- Closes the gear room of a helicopter servo, holds the shafts' upper ends and carries the servo on its frame. 5,000 a year.
- Datum: seam z = 0, body centre x = y = 0; mm.
- Below: a case 40.5 x 20.2 with a lip 37.6 x 17.3, corners cut off, 2 high, and an O-ring of 0.8 cord round it. Four 2 mm screws at (±17.95, ±7.8) reach z = 6.8.
- Output axis x = -10.75: bearing 6 x 10 x 3 at z = 10.2 to 13.2, up to 200 N radial; a 6 x 1 shaft ring above; horn underside at z = 15.4.
- Gear pins 2.01 diameter at x = -0.25 and 8.75, tops at z = 12.1; their gears, up to 14.8 diameter, end at z = 9.8 and 9.85.
- Output wheel 16.15 diameter, up to z = 7.1. On it a lug 2 wide, radius 6.8, up to z = 9.9, must stop 90 degrees each side of -x against 1.27 N m.
- Frame: face at z = 3.6, dampers 4.6 diameter on 48 x 10.
- A label 0.2 thick, about 9 x 16, glued on top.
- Rain and dust.

One moulding in PA6-GF30 can hold seats, stops and tabs together, with a 1.2 mm roof, sides of 1.4 to 1.5 mm (1.2 beside the output wheel) and 0.6 degrees of draft.

The mouth fits the lip with 0.02 mm a side, which keeps bearing and pins in line. A moulded bore scatters too much for a press fit, so the bearing seat is 10.06 mm with eight ribs that crush by about 0.04 mm a side. One pin seat is round; the other is 0.3 mm longer toward it, so the moulding's scatter in pitch can't bend the pins.

The lug meets two flat blocks with 213 N on about 4.1 mm², or 52 MPa. Each block runs out into the side wall by two 1.1 mm ribs, cored between them, so that it doesn't stand as a free post or form a thick lump. The tabs are 2.4 mm thick with a rib each, and their damper holes open to the ends. The roof is hollowed round the output and under the label pad to keep the wall even. Under the spine between the two, and under the step's shoulders where the spine begins, it would still be 2.0 to 2.4 mm thick and could sink, so a third hollow, 0.7 to 1.1 mm deep, joins them there, round the pin's boss, and leaves 1.2 to 1.4 mm. It keeps 1.2 mm from the flanks and their notches, which makes it about 10 mm wide beside the step and 5.5 mm at the notches. The lands beside the notches stay solid, but are at most 1.7 mm wide.

The model, in FreeCAD:

```python
"""Top cover. z runs from the servo's underside: the brief's seam, z = 0, is at z = 24.6 here."""

import FreeCAD as App
import Part
from FreeCAD import Vector
from math import cos, radians, sin, sqrt, tan

LEAD_IN = 0.3
EDGE = 0.1  # runs the cone of the pin seats' lead-in on into the seat; also a margin in picking edges
FLOAT, END_PLAY = 0.05, 0.15  # end play at each thrust washer, and under the moulded cover
LENGTH, WIDTH, HEIGHT, CORNER_R = 40.5, 20.2, 39.6, 1.5
HIGH_SEAM = 24.6
WALL, DRAFT = 1.2, 0.6
ROOM_CORNER, ROOM_R = 5.2, 3  # eight-sided room that passes inside the screws
LIP_INSET = 0.25  # the case's lip stands this far inside the room
REGISTER_PLAY = 0.02  # a side, where the top cover's mouth meets the lip; its draft takes this up as it goes home
SCREW_INSET = 2.3
SCREWS = [(i * (LENGTH / 2 - SCREW_INSET), j * (WIDTH / 2 - SCREW_INSET)) for i in (-1, 1) for j in (-1, 1)]
SCREW_PILOT = 1.8
SCREW_PILOT_DEPTH = 9.8
SEAL_SEAT_W = 1
SEAL_SEAT_H = 0.6


class Gear:
    def __init__(self, module, teeth):
        self.module = module
        self.teeth = teeth

    @property
    def pitch_r(self):
        return self.module * self.teeth / 2


MOTOR_PINION, WHEEL_1 = Gear(0.3, 12), Gear(0.3, 48)
PINION_3, OUTPUT_WHEEL = Gear(0.5, 11), Gear(0.5, 31)
OUTPUT_X = -10.75
CENTRE_X = OUTPUT_X + PINION_3.pitch_r + OUTPUT_WHEEL.pitch_r
MOTOR_X = CENTRE_X + MOTOR_PINION.pitch_r + WHEEL_1.pitch_r
TOWER_TOP = 29.2
CENTRE_BOSS_TOP = 23.9
ROOF_Z, ROOF_X, ROOF_R, ROOF_EDGE = 37.7, -7, 175, 0.35
TAB_Z, TAB_T, TAB_SPAN, TAB_W, TAB_R = 28.2, 2.4, 54.8, 19.2, 1.5
MOUNT_PITCH, MOUNT_HOLE, MOUNT_SLOT = (48, 10), 4.6, 2.9  # standard servo mounting, 48 x 10
SLOT_BLEND, TAB_BLEND = 0.8, 0.4
MARK_L, MARK_H, MARK_DEPTH = 2.8, 2.8, 0.08  # shallow step at the foot of each corner by the output
RIB_T, RIB_H, RIB_END, RIB_END_H = 1.5, 2.4, 26.6, 0.9
STEP_R, STEP_TOP, STEP_END, STEP_DRAFT = 9.3, 38.9, -2.4, 8
RING_D, RING_TOP_D = 13.8, 12.2
STEP_FOOT, STEP_EDGE, STEP_BEVEL = 36.9, 0.5, 25
SPINE_W, SPINE_TAPER, SPINE_SWEEP, SPINE_END = 11.6, 20, 14, 8  # the step narrows to a spine
SPINE_TOP, SPINE_FALL = 38.75, 5.5  # it starts a little under the step and falls toward the pad
SCALLOPS, SCALLOP_X, SCALLOP_PITCH, SCALLOP_W, SCALLOP_Y, SCALLOP_R = 2, 0.4, 2.6, 0.9, 4, 0.3  # notches in each flank of the spine
PAD = dict(x0=5.6, x1=17.4, bow=1.9, y0=9.7, y1=9.1, r0=1.7, r1=2.2)
PAD_FOOT, PAD_X, PAD_Z, PAD_TILT = 35.4, 12, 38.4, 6
LABEL = dict(x0=-5, x1=2.7, bow=1.7, y0=8.05, y1=7.6, r0=0.9, r1=1.6)
LABEL_T = 0.2
PAD_PLANE = App.Placement(Vector(PAD_X, 0, PAD_Z), App.Rotation(Vector(0, 1, 0), PAD_TILT))
PIN_BOSS_D, PIN_SEAT_D, PIN_SEAT_TOP = 4.2, 2.02, 36.9
PIN_SLOT = 0.3  # the seat of the pin at MOTOR_X is this much longer toward and from the pin at CENTRE_X, for the moulding's scatter
SHAFT_HOLE = 6.3
STOP_L, STOP_Y, STOP_GAP = 4.4, (5.15, WIDTH / 2 - WALL), 0.3  # blocks that the lug meets flat; they run out into the side walls
STOP_RIB, STOP_CORE_Y, STOP_CORE_R = 1.1, (7.1, 8.5), 0.5  # each is cored beside the wall, which leaves two ribs
GEAR_ROOM_D = 16.7  # round the output wheel
CRUSH_RIBS, CRUSH_RIB_R, CRUSH_RIB_H = 8, 0.6, 0.07  # grip the upper bearing
SHIM = (2.1, 3.5, 0.2)  # a bronze thrust washer under each gear
GEAR_1_Z = CENTRE_BOSS_TOP + SHIM[2] + FLOAT
WHEEL_1_T = 1
PINION_1_T = 2
HAT_T = 2
GEAR_2_Z, PINION_2_T = TOWER_TOP + SHIM[2] + FLOAT, 3
MIDDLE_SHIM_Z = GEAR_1_Z + WHEEL_1_T + PINION_1_T + FLOAT
GEAR_3_Z = MIDDLE_SHIM_Z + SHIM[2] + FLOAT
PINION_3_T = 4.65
WHEEL_3_T = 2.3
HIGH_BEARING, HIGH_BEARING_Z = (6, 10, 3), 34.8  # MR106ZZ, 218 N static
HIGH_SEAT_D = HIGH_BEARING[1] + 0.06
OUTPUT_TEETH_Z = (27.55, 31.7)
LUG_W = 2
RING_SEAT_D = 7.56
RING_SEAT_H = 1.25


def at_z(z):
    return App.Placement(Vector(0, 0, z), App.Rotation())


def falling(z, angle):
    """A plane through the end of the step at height z that falls toward the pad."""
    return App.Placement(Vector(STEP_END, 0, z), App.Rotation(Vector(0, 1, 0), angle))


def on_circle(r, angle):
    return r * cos(angle), r * sin(angle)


def joined(pieces):
    """The edges of a closed outline: corners (one point) and arcs (three points), with lines between them."""
    edges = []
    for piece, following in zip(pieces, pieces[1:] + pieces[:1]):
        if len(piece) == 3:
            edges.append(Part.Arc(*piece).toShape())
        if (following[0] - piece[-1]).Length > 1e-6:
            edges.append(Part.LineSegment(piece[-1], following[0]).toShape())
    return edges


def mirrored(pieces):
    """Corners and arcs on the other side of the X axis, in running order."""
    return [[Vector(v.x, -v.y, 0) for v in reversed(piece)] for piece in reversed(pieces)]


def rounded(before, corner, after, r):
    """The arc that rounds a corner."""
    if not r:
        return [corner]
    u, v = (before - corner).normalize(), (after - corner).normalize()
    half = u.getAngle(v) / 2
    inward = (u + v).normalize()
    return [corner + u * (r / tan(half)), corner + inward * (r / sin(half) - r), corner + v * (r / tan(half))]


def polygon(corners):
    """A counterclockwise polygon of corners (x, y, radius)."""
    points = [Vector(x, y, 0) for x, y, r in corners]
    return joined([rounded(points[i - 1], points[i], points[(i + 1) % len(points)], corners[i][2])
                   for i in range(len(points))])


def rectangle(length, width, r):
    x, y = length / 2, width / 2
    return polygon([(-x, -y, r), (x, -y, r), (x, y, r), (-x, y, r)])


def shrunk(edges, by, z=0):
    """A counterclockwise outline moved in by a distance, at height z."""
    def outward(edge, u):
        t = edge.tangentAt(u)
        return Vector(t.y, -t.x, 0)

    rise = Vector(0, 0, z)
    starts = []
    for last, edge in zip(edges[-1:] + edges[:-1], edges):
        a, b = outward(last, last.LastParameter), outward(edge, edge.FirstParameter)
        starts.append(edge.valueAt(edge.FirstParameter) - (a + b) * (by / (1 + a.dot(b))) + rise)
    moved = []
    for edge, start, end in zip(edges, starts, starts[1:] + starts[:1]):
        if isinstance(edge.Curve, Part.Circle):
            u = (edge.FirstParameter + edge.LastParameter) / 2
            middle = edge.valueAt(u) - outward(edge, u) * by + rise
            moved.append(Part.Arc(start, middle, end).toShape())
        else:
            moved.append(Part.LineSegment(start, end).toShape())
    return moved


def prism(edges, z, height):
    return Part.Face(Part.Wire(shrunk(edges, 0, z))).extrude(Vector(0, 0, height))


def drafted(edges, z0, z1, angle):
    """An outline carried from z0 to z1, narrowing by the draft angle."""
    foot = Part.Wire(shrunk(edges, 0, z0))
    end = Part.Wire(shrunk(edges, abs(z1 - z0) * tan(radians(angle)), z1))
    return Part.makeLoft([foot, end], True, True)


def across(pieces, half):
    """Corners and arcs (x, z) carried along Y, half the width each way."""
    edges = joined([[Vector(x, -half, z) for x, z in piece] for piece in pieces])
    return Part.Face(Part.Wire(edges)).extrude(Vector(0, 2 * half, 0))


def below(shape, plane):
    """What lies under a plane."""
    size = 4 * LENGTH
    above = Part.makeBox(size, size, HEIGHT, Vector(-size / 2, -size / 2, 0))
    return shape.cut(above.transformed(plane.toMatrix()))


def top_edges(shape):
    return max(shape.Faces, key=lambda f: f.CenterOfMass.z).Edges


def outline(inset=0):
    return rectangle(LENGTH - 2 * inset, WIDTH - 2 * inset, CORNER_R - inset)


def room(inset=0):
    """The eight-sided inside of the case, which its lip and the seal follow."""
    x, y = LENGTH / 2 - WALL - inset, WIDTH / 2 - WALL - inset
    c, r = ROOM_CORNER - inset * (2 - sqrt(2)), ROOM_R - inset
    return polygon([(x - c, -y, r), (x, c - y, r), (x, y - c, r), (x - c, y, r),
                    (c - x, y, r), (-x, y - c, r), (-x, c - y, r), (c - x, -y, r)])


def shield(x0, x1, bow, y0, y1, r0, r1):
    """The outline of label and pad: a trapezium with a bowed outer end."""
    along = Vector(x1 - x0, y1 - y0, 0).normalize()
    up, back = Vector(-along.y, along.x, 0), Vector(-1, 0, 0)
    bow_r = (y1 ** 2 + bow ** 2) / (2 * bow)
    bow_centre = Vector(x1 + bow - bow_r, 0, 0)
    # Centre of the round between flank and bow
    start = Vector(x0, y0, 0) - up * r1
    reach = start - bow_centre
    b = reach.dot(along)
    outer = start + along * (-b + sqrt(b ** 2 - reach.dot(reach) + (bow_r - r1) ** 2))
    out = (outer - bow_centre).normalize()
    # Centre of the round at the inner end
    inner = Vector(x0 + r0, y0 + r0 * along.y / along.x - r0 / up.y, 0)
    upper = [[outer + out * r1, outer + (out + up).normalize() * r1, outer + up * r1],
             [inner + up * r0, inner + (up + back).normalize() * r0, inner + back * r0]]
    lower = mirrored(upper)
    return joined(lower + [[lower[-1][-1], Vector(x1 + bow, 0, 0), upper[0][0]]] + upper)


def half_section(points):
    """A half section (r, z) to revolve about Z."""
    return Part.Face(Part.makePolygon([Vector(r, 0, z) for r, z in points + points[:1]]))


def under_roof(rise=0):
    """Everything below the top cover's arched roof, raised by rise."""
    left, right = ((ROOF_X + i * LENGTH, ROOF_Z + rise - ROOF_R + sqrt(ROOF_R ** 2 - LENGTH ** 2)) for i in (-1, 1))
    return across([[left, (ROOF_X, ROOF_Z + rise), right], [(right[0], 0)], [(left[0], 0)]], WIDTH)


def plateau(top):
    """A round about the output that narrows toward the label pad, up to the plane top, with a soft edge."""
    side = Vector(OUTPUT_X, 0, 0) + Vector(*on_circle(STEP_R, radians(90 - SPINE_TAPER)), 0)
    waist = Vector(side.x + (side.y - SPINE_W / 2) / tan(radians(SPINE_TAPER)), SPINE_W / 2, 0)
    end = Vector(SPINE_END, SPINE_W / 2, 0)
    flank = [[end], rounded(end, waist, side, SPINE_SWEEP)]
    head = [side, Vector(OUTPUT_X - STEP_R, 0, 0), Vector(side.x, -side.y, 0)]
    p = below(drafted(joined([head] + mirrored(flank) + flank), STEP_FOOT, HEIGHT + 1, STEP_DRAFT), top)
    return p.makeFillet(STEP_EDGE, [e for e in top_edges(p) if e.BoundBox.XLength > EDGE])


def roof_relief():
    """The two steps round the output, and the low, notched spine that runs on from them to the label pad."""
    step = below(plateau(at_z(STEP_TOP)), falling(STEP_TOP, STEP_BEVEL))
    ring = Part.makeCone(RING_D / 2, RING_TOP_D / 2, HEIGHT - STEP_TOP, Vector(OUTPUT_X, 0, STEP_TOP))
    step = step.fuse(ring).removeSplitter()
    step = step.makeFillet(0.8, [e for e in step.Edges if e.CenterOfMass.z > HEIGHT - 0.01])

    spine = plateau(falling(SPINE_TOP, SPINE_FALL))
    spine = spine.common(Part.makeBox(LENGTH, 2 * WIDTH, 2 * HEIGHT, Vector(STEP_END, -WIDTH, 0)))
    relief = spine.fuse(step).removeSplitter()
    notch = drafted(rectangle(SCALLOP_W, SPINE_W / 2, SCALLOP_R), STEP_FOOT, HEIGHT, -STEP_DRAFT)
    notches = Part.makeCompound([notch.translated(Vector(SCALLOP_X + k * SCALLOP_PITCH, j * (SCALLOP_Y + SPINE_W / 4), 0))
                                 for k in range(SCALLOPS) for j in (-1, 1)])
    p = relief.cut(notches).removeSplitter()

    # The rims of the notches lie both on the notches and on the skin that they cut
    skin = Part.makeCompound(relief.Shells)
    rims = []
    for e in p.Edges:
        if e.BoundBox.ZMax > STEP_FOOT + EDGE:
            middle = Part.Vertex(e.valueAt((e.FirstParameter + e.LastParameter) / 2))
            if notches.distToShape(middle)[0] < 0.001 and skin.distToShape(middle)[0] < 0.001:
                rims.append(e)
    return p.makeFillet(SCALLOP_R, rims)


def tab_plan():
    """The outline of the tab at +X, with its two open mounting holes."""
    r, slot = MOUNT_HOLE / 2, MOUNT_SLOT / 2
    end, side, back = TAB_SPAN / 2, TAB_W / 2, LENGTH / 2 - CORNER_R
    hole = Vector(MOUNT_PITCH[0] / 2, MOUNT_PITCH[1] / 2, 0)
    # Centre of the blend between hole and slot, from the hole's centre
    blend = Vector(sqrt((r + SLOT_BLEND) ** 2 - (slot + SLOT_BLEND) ** 2), -slot - SLOT_BLEND, 0)
    throat = blend * (r / (r + SLOT_BLEND))
    to_hole = blend * (-1 / (r + SLOT_BLEND))
    half = [[Vector(end - hole.x, -slot, 0)],
            [Vector(blend.x, -slot, 0), blend + (to_hole + Vector(0, 1, 0)).normalize() * SLOT_BLEND, throat]]
    keyhole = half + [[throat, Vector(-r, 0, 0), Vector(throat.x, -throat.y, 0)]] + mirrored(half)
    upper = [[hole + v for v in piece] for piece in keyhole]
    upper.append(rounded(Vector(end, 0, 0), Vector(end, side, 0), Vector(back, side, 0), TAB_R))
    upper.append([Vector(back, side, 0)])
    return joined(mirrored(upper) + upper)


def cover_skin():
    """The outside of the top cover: arched shell, output boss, spine, label pad and tabs."""
    shell = drafted(outline(), TAB_Z, HEIGHT, DRAFT).common(under_roof())
    shell = shell.makeFillet(ROOF_EDGE, top_edges(shell))
    shell = shell.fuse(drafted(outline(), TAB_Z, HIGH_SEAM, DRAFT)).removeSplitter()
    inside = prism(outline((TAB_Z - HIGH_SEAM) * tan(radians(DRAFT)) + MARK_DEPTH), HIGH_SEAM, MARK_H)
    for y in (-WIDTH / 2, WIDTH / 2):
        mark = Part.makeBox(2 * MARK_L, 2 * MARK_L, MARK_H, Vector(-LENGTH / 2 - MARK_L, y - MARK_L, HIGH_SEAM))
        shell = shell.cut(mark.cut(inside))

    pad = below(drafted(shield(**PAD), PAD_FOOT, HEIGHT, STEP_DRAFT), PAD_PLANE)
    pad = pad.makeFillet(ROOF_EDGE, top_edges(pad))
    pad = pad.cut(prism(shield(**LABEL), -LABEL_T, LABEL_T).transformed(PAD_PLANE.toMatrix()))

    plate = drafted(tab_plan(), TAB_Z, TAB_Z + TAB_T, 1)
    top, wall = TAB_Z + TAB_T, LENGTH / 2 - (TAB_T + TAB_BLEND) * tan(radians(DRAFT))
    x, z = wall + TAB_BLEND, top + TAB_BLEND
    blend = across([[(wall - TAB_BLEND, top - TAB_BLEND)], [(x, top - TAB_BLEND)],
                    [(x, top), (x - TAB_BLEND * sqrt(0.5), z - TAB_BLEND * sqrt(0.5)), (wall, z)],
                    [(wall - TAB_BLEND, z)]], WIDTH / 2 - CORNER_R - 0.1)
    rib = across([[(LENGTH / 2 - 0.3, top)], [(RIB_END, top)], [(RIB_END - 0.1, top + RIB_END_H)],
                  [(LENGTH / 2 - 0.3, top + RIB_H)]], RIB_T / 2)
    tab = plate.multiFuse([blend, rib]).removeSplitter()
    return shell.multiFuse([roof_relief(), pad, tab, tab.mirror(Vector(0, 0, 0), Vector(1, 0, 0))]).removeSplitter()


def pin_seat(depth, slot):
    """The seat of a gear pin with its lead-in: round, or longer along X by slot"""
    r, x = PIN_SEAT_D / 2, slot / 2
    if not slot:
        lead_in = Part.makeCone(r + LEAD_IN, r - EDGE, LEAD_IN + EDGE)
        return Part.makeCylinder(r, depth).fuse(lead_in).removeSplitter()

    def plan(r):
        return joined([[Vector(x, -r, 0), Vector(x + r, 0, 0), Vector(x, r, 0)],
                       [Vector(-x, r, 0), Vector(-x - r, 0, 0), Vector(-x, -r, 0)]])

    return prism(plan(r), 0, depth).fuse(drafted(plan(r + LEAD_IN), 0, LEAD_IN + EDGE, 45)).removeSplitter()


def cover_room():
    """What the core forms inside the top cover"""
    outer, seat_top = HIGH_SEAT_D, HIGH_BEARING_Z + HIGH_BEARING[2]
    # Hollows under the step and the pad keep the roof even
    r, high = STEP_R - WALL - 0.3, STEP_TOP - WALL - HIGH_BEARING_Z
    step_hollow = Part.makeCone(r, r - high * tan(radians(2)), high, Vector(OUTPUT_X, 0, HIGH_BEARING_Z))
    hollow = below(drafted(shrunk(shield(**PAD), WALL + 0.2), PAD_FOOT - 1.5, HEIGHT, 2), PAD_PLANE * at_z(-WALL - LABEL_T))
    # A third joins them under the spine and the step's shoulders, a wall's thickness from the flanks and notches
    lean, first = radians(SPINE_TAPER), SCALLOP_X - SCALLOP_W / 2 - WALL
    last = SCALLOP_X + (SCALLOPS - 1) * SCALLOP_PITCH + SCALLOP_W / 2 + WALL
    flank = [(x, (STEP_R - WALL - 0.3 - (x - OUTPUT_X) * sin(lean)) / cos(lean)) for x in (OUTPUT_X + STEP_R / 2, first)]
    flank += [(first, SCALLOP_Y - WALL), (last, SCALLOP_Y - WALL), (last, SPINE_W / 2 - WALL), (SPINE_END, SPINE_W / 2 - WALL)]
    upper = [[Vector(x, y, 0)] for x, y in reversed(flank)]
    spine_hollow = below(drafted(joined(mirrored(upper) + upper), PAD_FOOT, SPINE_TOP - WALL, 2),
                         falling(SPINE_TOP, SPINE_FALL) * at_z(-WALL))
    p = under_roof(-WALL).multiFuse([step_hollow, hollow, spine_hollow]).removeSplitter()
    # The mouth is a register on the lip, relieved where the output wheel passes
    high = HEIGHT - HIGH_SEAM
    gear_room = Part.makeCone(GEAR_ROOM_D / 2, GEAR_ROOM_D / 2 - high * tan(radians(DRAFT)), high, Vector(OUTPUT_X, 0, HIGH_SEAM))
    mouth = drafted(room(LIP_INSET - REGISTER_PLAY), HIGH_SEAM, HEIGHT, DRAFT).fuse(gear_room).removeSplitter()
    p = p.common(mouth)
    p = p.fuse(prism(room(LIP_INSET - SEAL_SEAT_W), HIGH_SEAM, SEAL_SEAT_H)).removeSplitter()
    # Bearing boss, pin bosses and the two stops
    solid = [Part.makeCone(outer / 2 + WALL, outer / 2 + WALL + 0.1, 5, Vector(OUTPUT_X, 0, HIGH_BEARING_Z))]
    hollows = []
    for x, z, slot in ((CENTRE_X, GEAR_3_Z + PINION_3_T + WHEEL_3_T, 0), (MOTOR_X, GEAR_2_Z + HAT_T + PINION_2_T, PIN_SLOT)):
        foot = Vector(x, 0, z + END_PLAY)
        solid.append(Part.makeCone(PIN_BOSS_D / 2, PIN_BOSS_D / 2 + 0.1, 5, foot))
        hollows.append(pin_seat(PIN_SEAT_TOP - z - END_PLAY, slot).translated(foot))
    half = (STOP_Y[1] - STOP_Y[0]) / 2
    stop = drafted(polygon([(0, -half, 0), (STOP_L, -half, 0.5), (STOP_L, half, 0.5), (0, half, 0)]),
                   OUTPUT_TEETH_Z[1] + STOP_GAP, STEP_TOP, -DRAFT)
    core = drafted(rectangle(STOP_L - 2 * STOP_RIB, STOP_CORE_Y[1] - STOP_CORE_Y[0], STOP_CORE_R),
                   OUTPUT_TEETH_Z[1], ROOF_Z - WALL, DRAFT)
    for j in (-1, 1):
        solid.append(stop.translated(Vector(OUTPUT_X + LUG_W / 2, j * sum(STOP_Y) / 2, 0)))
        hollows.append(core.translated(Vector(OUTPUT_X + (LUG_W + STOP_L) / 2, j * sum(STOP_CORE_Y) / 2, 0)))
    for s in solid:
        p = p.cut(s)
    # Bearing seat, relief over the inner ring, seat of the shaft ring
    seat = half_section([(0, HIGH_BEARING_Z), (outer / 2 + 0.15, HIGH_BEARING_Z), (outer / 2, HIGH_BEARING_Z + LEAD_IN), (outer / 2, seat_top),
                         (outer / 2 - 0.6, seat_top), (RING_SEAT_D / 2, seat_top + 0.15), (RING_SEAT_D / 2, seat_top + RING_SEAT_H),
                         (SHAFT_HOLE / 2, seat_top + RING_SEAT_H), (SHAFT_HOLE / 2, HEIGHT), (0, HEIGHT)])
    seat = seat.revolve(Vector(0, 0, 0), Vector(0, 0, 1), 360)
    for k in range(CRUSH_RIBS):
        x, y = on_circle(outer / 2 - CRUSH_RIB_H + CRUSH_RIB_R, radians((k + 0.5) * 360 / CRUSH_RIBS))
        seat = seat.cut(Part.makeCylinder(CRUSH_RIB_R, HIGH_BEARING[2], Vector(x, y, HIGH_BEARING_Z + 0.5)))
    hollows.append(seat.translated(Vector(OUTPUT_X, 0, 0)))
    for x, y in SCREWS:
        hollows.append(Part.makeCone(SCREW_PILOT / 2, SCREW_PILOT / 2 - 0.09, SCREW_PILOT_DEPTH, Vector(x, y, HIGH_SEAM)))
    return p.multiFuse(hollows).removeSplitter()


result = cover_skin().cut(cover_room()).removeSplitter()
Part.show(result)
```
